A pool robot steers by letting one wheel lag behind its roller after each reversal. This part sits in the roller's end, carries that wheel's plug and drives it after 300° of free turning. Measured inward from the tube's end: the tube is eight-sided, 44 mm across flats inside, and brush sleeves 59 mm across end flush with it. The plug has a pin 34 mm long that tapers from 18 mm across at the tube's end to 17.41 mm at its tip, a disc 38 mm across that reaches 2.5 mm outside the tube, and a finger 11 mm long between radii 13.5 and 16.5 mm that spans 48°. A fixed bush face stands 2.8 mm outside the tube. Speed is 55 rpm either way, and a jam puts 8 N m through the finger. Everything is flooded with pool water, which must fill and leave the tube. Yearly need: 20,000.

The part is a bearing and a coupling at once, wetted only by pool water. Acetal suits both and is moulded in one piece; the grade must be a copolymer, since the pool's chlorine attacks homopolymer sooner.

An eight-sided skirt 20 mm deep keys into the tube. A 62 mm flange, 2.5 mm thick, holds the brushes on and stays 0.3 mm clear of the bush. The central boss has a bore that tapers with the pin, from 18.25 mm to 17.66 mm, so that it is 0.25 mm over the pin all along, and runs the pin's full length.

With a 48° finger, a dog of 12° leaves 360 − 48 − 12 = 300° free. It joins the boss to the outer wall, so it is held at both ends. At a mean radius of 15 mm, 8 N m becomes 533 N; on 3 × 10 mm of contact that is 18 MPa.

Four 4 mm holes in the cup's floor let water through.

The part in build123d (millimetres):

```python
"""Drive sleeve. z = 0 is the tube's end, and z points out of the tube: depths into it are negative."""

from math import cos, hypot, pi, radians, sin, tan
from build123d import *

WALL = 2.5
DRAFT = 1
TUBE_AF = 50
TUBE_WALL = 3
JOURNAL_D = 18
PLUG_FLANGE_D = 62
PLUG_DEPTH = 20
JOURNAL_PLAY = 0.25
LOOSE_DISC_D = 38
LOOSE_PIN_L = 34
FINGER_RADII = (13.5, 16.5)
DOG_ANGLE = 12
FLOOD_D = 4
ALONG_Z = (Align.CENTER, Align.CENTER, Align.MIN)


def slope(angle):
    return tan(radians(angle))


def peg(d, z0, z1, draft=DRAFT, mode=Mode.ADD):
    """A round boss or hole at the current locations: d across at z0, narrowing toward z1."""
    radii = (d / 2, d / 2 - abs(z1 - z0) * slope(draft))[:: 1 if z1 > z0 else -1]
    with Locations((0, 0, min(z0, z1))):
        if draft:
            Cone(*radii, abs(z1 - z0), align=ALONG_Z, mode=mode)
        else:
            Cylinder(d / 2, abs(z1 - z0), align=ALONG_Z, mode=mode)


def hole(d, z0, z1, draft=0):
    peg(d, z0, z1, draft, Mode.SUBTRACT)


def outline(points, radii=0):
    """A face in the XY plane through the points, with its corners rounded."""
    face = Face(Wire.make_polygon([(*p, 0) for p in points]))
    for point, r in zip(points, radii if isinstance(radii, (list, tuple)) else [radii] * len(points)):
        if r:
            face = face.fillet_2d(r, [min(face.vertices(), key=lambda v: hypot(v.X - point[0], v.Y - point[1]))])
    return face if face.normal_at().Z > 0 else -face


def disc(r, x=0, y=0):
    return Face(Wire.make_circle(r)).moved(Pos(x, y))


def polar(r, angle):
    return r * cos(radians(angle)), r * sin(radians(angle))


def sector(r0, r1, start, end):
    """A piece of a ring, between two angles."""
    inner, outer = ([(*polar(r, a), 0) for a in (start, (start + end) / 2, end)] for r in (r0, r1))
    return Face(Wire([Edge.make_three_point_arc(*outer), Edge.make_line(outer[2], inner[2]), Edge.make_three_point_arc(*inner[::-1]), Edge.make_line(inner[0], outer[0])]))


def corners_of(af, sides):
    r = af / 2 / cos(pi / sides)
    return [(r * cos((2 * k + 1) * pi / sides), r * sin((2 * k + 1) * pi / sides)) for k in range(sides)]


def regular(af, sides):
    return outline(corners_of(af, sides))


def grown(face, by):
    result = Face(face.outer_wire().offset_2d(by, kind=Kind.INTERSECTION))
    return result if result.normal_at().Z > 0 else -result


def drawn(face, z0, z1, draft=0):
    """The face at z0, drawn to z1; a positive draft narrows it on the way, a negative one widens it."""
    length = abs(z1 - z0)
    if draft < 0:
        return drawn(grown(face, length * slope(-draft)), z1, z0, -draft)
    solid = Solid.extrude_taper(face, (0, 0, length), draft) if draft else Solid.extrude(face, (0, 0, length))
    return (solid if z1 > z0 else solid.mirror(Plane.XY)).moved(Pos(Z=z0))


def cut(solids):
    add(solids, mode=Mode.SUBTRACT)


def plug_cup():
    """A flange, and the skirt that goes into the tube."""
    return [drawn(disc(PLUG_FLANGE_D / 2), 0, WALL), drawn(regular(TUBE_AF - 2 * TUBE_WALL - 0.1, 8), 0, -PLUG_DEPTH, 0.5)]


def make_idler_sleeve():
    floor = WALL - PLUG_DEPTH
    with BuildPart() as cup:
        add(plug_cup())
        cut(drawn(regular(LOOSE_DISC_D + 1.2, 8), WALL, floor, 0.5))
        for end in (-0.1, -LOOSE_PIN_L):
            peg(JOURNAL_D + 2 * WALL, floor - 1, end, 0.5)
        hole(JOURNAL_D + JOURNAL_PLAY, 0, -LOOSE_PIN_L - 1, 0.5)
        hole(JOURNAL_D + 1.4, 0, -1, 45)
        with PolarLocations(sum(FINGER_RADII) / 2, 4, 45):
            hole(FLOOD_D, -PLUG_DEPTH - 1, floor + 1)
    return cup.part


with BuildPart() as cup:
    add(make_idler_sleeve())
    add(drawn(sector(JOURNAL_D / 2 + 1.5, LOOSE_DISC_D / 2 + 1.5, -DOG_ANGLE / 2, DOG_ANGLE / 2), WALL - PLUG_DEPTH - 1, -1, 0.5))

result = cup.part
```
